A hand lever on a laboratory machine ends in a steel rod behind a sheet-metal cover. The operator needs something to hold, and it must come off by hand before the cover can be lifted.

- The rod has an M6 thread. A nut, 10 mm across flats, is bonded on it, and 12 mm of thread stands out in front of the nut.
- The cover has an upright slot 10.6 mm wide. As the lever swings, the cover lies between 4 and 17 mm in front of the nut.
- The hand pushes up or down with up to 50 N, 32 mm in front of the nut.
- Gloved hands, splashes of stain, wiping with methanol.
- One per machine, 400 a year.

The slot limits the thickness and the hand wants more of it, so the grip is a taper: 9.2 mm at the nut and 10.5 mm toward the front. Where the cover can lie, it is at most 9.8 mm thick, which leaves 0.4 mm each side.

It is 38 mm long, so at least 21 mm stands outside the cover. The front edge is rounded at 2.5 mm for the fingers.

The M6 thread is 14 mm deep in a 16 mm socket, and the rod enters only 12 mm. The mouth therefore tightens against the nut before the rod can bottom, and the grip unscrews by hand.

Acetal is turned from bar, takes the thread directly and stands methanol. Just beyond the rod's end the grip is a tube, 9.6 mm outside and 6 mm inside. There 50 N x 20 mm = 1.0 Nm on 75 mm³ gives 13 MPa, well within what acetal bears.

CAD program (CadQuery, mm):

```python
"""Lever grip."""

import cadquery as cq

LEVER_D = 6
GRIP_Y = (226, 264)
GRIP_THREAD = 14


def turned(*profile):
    """Revolves (radius, z) points about z."""
    return cq.Workplane("XZ").polyline(profile).close().revolve(360, (0, 0), (0, 1))


length, socket = GRIP_Y[1] - GRIP_Y[0], GRIP_THREAD + 2
grip = turned(
    (LEVER_D / 2, 0), (4.6, 0), (5.3, length), (0, length), (0, socket), (LEVER_D / 2, socket)
)
grip = grip.edges(">Z").fillet(2.5)

result = grip
```
